- A bar in each plastic foot of a valve manifold. It takes the clamping forces that hold the base on a 35 mm rail, so that the plastic doesn't.
- Datum: y from the manifold's front face, height from the rail's top.
- It rests on the rail's flanges, at y = 19.5 to 24.5 and 49.5 to 54.5.
- M4 screws pass down at y = 5.8 and 84.7, heads on the bar, each pulling 1,750 N into a steel jaw below. Each jaw's heel pushes up under the bar 3.2 mm outside its screw; its toe grips the flange at y = 20.5 or 53.9.
- The rear screw must slide 2.2 mm further back with its jaw.
- Two 2.9 mm tapping screws come up at y = 31 and 43 into the foot's bosses, which end 2.5 mm above the rail.
- Room elsewhere: 10.8 mm wide, y = 1.7 to 93, 10 mm high including 2.8 mm screw heads.
- Keep it light. 40,000 a year.

The bar is a beam loaded near its ends, and its thickness follows the bending. At the rear screw the jaw's heel pushes up with about 1,585 N, 3.2 mm away, which gives 5.1 N m. Beside the 4.4 mm slot, 5.6 x 5.5 mm of steel sees about 180 MPa. At 2.5 mm thick it would see nearly 900 MPa and fail.

Toward the flanges the bending fades. From y = 16 to 62 the bar is therefore only 2.5 mm thick, where I find at most 135 MPa (313 N x 4.5 mm on a 10 x 2.5 mm section). This waist saves about 10 g and meets the bosses.

The front screw has a round hole. The rear one has a slot 6.2 mm long, for its 2.2 mm of travel. Two 3.2 mm holes take the fixing screws.

Everything is a plain outline with straight holes and two heights, which a press forms in one stroke. At 40,000 a year I sinter it in steel, and harden it.

CAD program (build123d, mm):

```python
"""Rail clamp. Screw heads and jaw heels bear on this bar, so that no plastic is under preload.

At 1.4 N m the jaws pinch flanges of 1 to 1.5 mm with 300 and 165 N, and nothing is bent beyond 300 MPa.

Here z runs from the rail's underside, so the rail's top, where the bar rests, is at z = 7.5."""

from build123d import *

CORE_R = 0.6
PASS_D = 3.2
RAIL_H = 7.5
RAIL_Y = 37
FOOT_Z = 19.5
FOOT_HOLE_Y = (5.8, 84.7)
CLAMP_W, CLAMP_T, CLAMP_Y, WAIST_T, WAIST_Y, CLAMP_HOLE_D = 10, 5.5, (2.1, 91.5), 2.5, (16, 62), 4.4
BAR_SCREW_Y = (RAIL_Y - 6, RAIL_Y + 6)
JAW_TRAVEL = 2.2


def rect(u0, u1, v0, v1):
    return [(u0, v0), (u1, v0), (u1, v1), (u0, v1)]


BAR_PLAN = rect(-CLAMP_W / 2, CLAMP_W / 2, *CLAMP_Y)
side = Plane.YZ.offset
level = Plane.XY.offset


def outline(points, inset=0, radius=CORE_R):
    with BuildSketch() as sketch:
        Polygon(*points, align=None)
        if inset:
            offset(amount=-inset, kind=Kind.INTERSECTION)
        if radius:
            fillet(sketch.vertices(), radius)
    return sketch.sketch


def clamp_holes():
    """In plan: the front screw's hole, the rear screw's slot, and the holes that fix the bar in the foot."""
    with BuildSketch() as holes:
        with Locations((0, FOOT_HOLE_Y[0])):
            Circle(CLAMP_HOLE_D / 2)
        with Locations((0, FOOT_HOLE_Y[1] + JAW_TRAVEL / 2)):
            SlotOverall(4 + JAW_TRAVEL, CLAMP_HOLE_D, rotation=90)
        with Locations(*[(0, y) for y in BAR_SCREW_Y]):
            Circle(PASS_D / 2)
    return holes.sketch


with BuildPart() as clamp:
    extrude(level(RAIL_H) * outline(BAR_PLAN), CLAMP_T)
    extrude(side(0) * outline(rect(*WAIST_Y, RAIL_H + WAIST_T, FOOT_Z), radius=1), CLAMP_W, both=True, mode=Mode.SUBTRACT)
    extrude(clamp_holes(), FOOT_Z, mode=Mode.SUBTRACT)

result = clamp.part
```
